The tube holds a resin bed at up to 8 bar, and a piston seal slides along it. The bore is 140 mm. Datum: the tube's lower end.

A steel flange with a 163 mm recess surrounds each end. Plastic rings bored 159.3 mm press onto the outside, 3 mm deep, and the lower one carries the end face. An O-ring, 143 mm inside and 153 mm outside, seals on the upper end face; the steel above it is 585.3 mm from the datum, and the O-ring needs 4 mm.

A fixed O-ring, 141.3 mm across in its groove before it is squeezed, enters from below and sits 3.8 mm up. The piston's 140.04 mm seal enters from above and parks with its top at 574.5 mm. The bed starts at 10.3 mm, and its height must be seen and read to a centimetre. Sodium hydroxide, ethanol, 2 to 30 °C. 100 a year.

Ethanol rules out acrylic, so I choose borosilicate 3.3. The tube is shrunk onto a polished mandrel, which gives the sliding seal a true, smooth bore, then annealed and ground at the ends.

The outside is 160 mm. At 8 bar the hoop stress is 6.0 MPa at the bore and 7.0 MPa at the upper mouth, about what is commonly allowed for this glass, so the wall stays at 10 mm. The length is 585.3 − 4 = 581.3 mm.

The outside is ground to 159.4 mm over 4 mm at each end for the rings. Both mouths open to 142.2 mm, wide enough to catch the seals and still inside the 143 mm O-ring. The lead-in is 6 mm long at the top, ending above the parked seal, and 2.3 mm at the bottom.

Two scales mark bed heights from 50 to 460 mm. Their ticks are flats only 0.1 mm deep, acid-polished so that no scratch starts a crack.

CAD program (CadQuery, mm):

```python
"""Glass tube."""

import cadquery as cq

LOWER_Z = 437
UPPER_Z = 1015
BORE = 140
TUBE_D = 160
LOWER_SEAT = 13
UPPER_SEAT = 24
CUSHION_T = 3.7
TUBE_GAP = 4
TUBE_SEAT_D, TUBE_SEAT_L, ARRIS, LEAD_IN, LOWER_LEAD, UPPER_LEAD = 159.4, 4, 0.3, 1.1, 2.3, 6  # ends ground true to the bore, with lead-ins for the seals
SCALES, TICK_FIRST, TICK_N, TICK_PITCH, TICK_W, TICK_DEPTH = (270, 55), 50, 42, 10, 1.5, 0.1
TUBE_Z = LOWER_Z + LOWER_SEAT + CUSHION_T
TUBE_L = UPPER_Z + UPPER_SEAT - TUBE_GAP - TUBE_Z
BOTTOM_SEAT = 9
MESH_T = 2
LOWER_DISTRIBUTOR_T = 16
BOTTOM_Z = LOWER_Z + BOTTOM_SEAT
BED_Z = BOTTOM_Z + LOWER_DISTRIBUTOR_T + MESH_T


def tick_heights():
    """Whole centimetres of bed height, from the tube's lower end."""
    return [BED_Z - TUBE_Z + TICK_FIRST + k * TICK_PITCH for k in range(TICK_N)]


profile = [
    (BORE / 2 + LEAD_IN, 0),
    (TUBE_SEAT_D / 2 - ARRIS, 0),
    (TUBE_SEAT_D / 2, ARRIS),
    (TUBE_SEAT_D / 2, TUBE_SEAT_L),
    (TUBE_D / 2, TUBE_SEAT_L),
    (TUBE_D / 2, TUBE_L - TUBE_SEAT_L),
    (TUBE_SEAT_D / 2, TUBE_L - TUBE_SEAT_L),
    (TUBE_SEAT_D / 2, TUBE_L - ARRIS),
    (TUBE_SEAT_D / 2 - ARRIS, TUBE_L),
    (BORE / 2 + LEAD_IN, TUBE_L),
    (BORE / 2, TUBE_L - UPPER_LEAD),
    (BORE / 2, LOWER_LEAD),
]
tube = cq.Workplane("XZ").polyline(profile).close().revolve(360, (0, 0, 0), (0, 1, 0))

ticks = (
    cq.Workplane("XY")
    .pushPoints([(TUBE_D / 2, 0, z) for z in tick_heights()])
    .box(2 * TICK_DEPTH, 2 * TICK_PITCH, TICK_W)  # polished flats that run out along the hoop stress
)
for a in SCALES:
    tube = tube.cut(ticks.rotate((0, 0, 0), (0, 0, 1), a))

result = tube
```
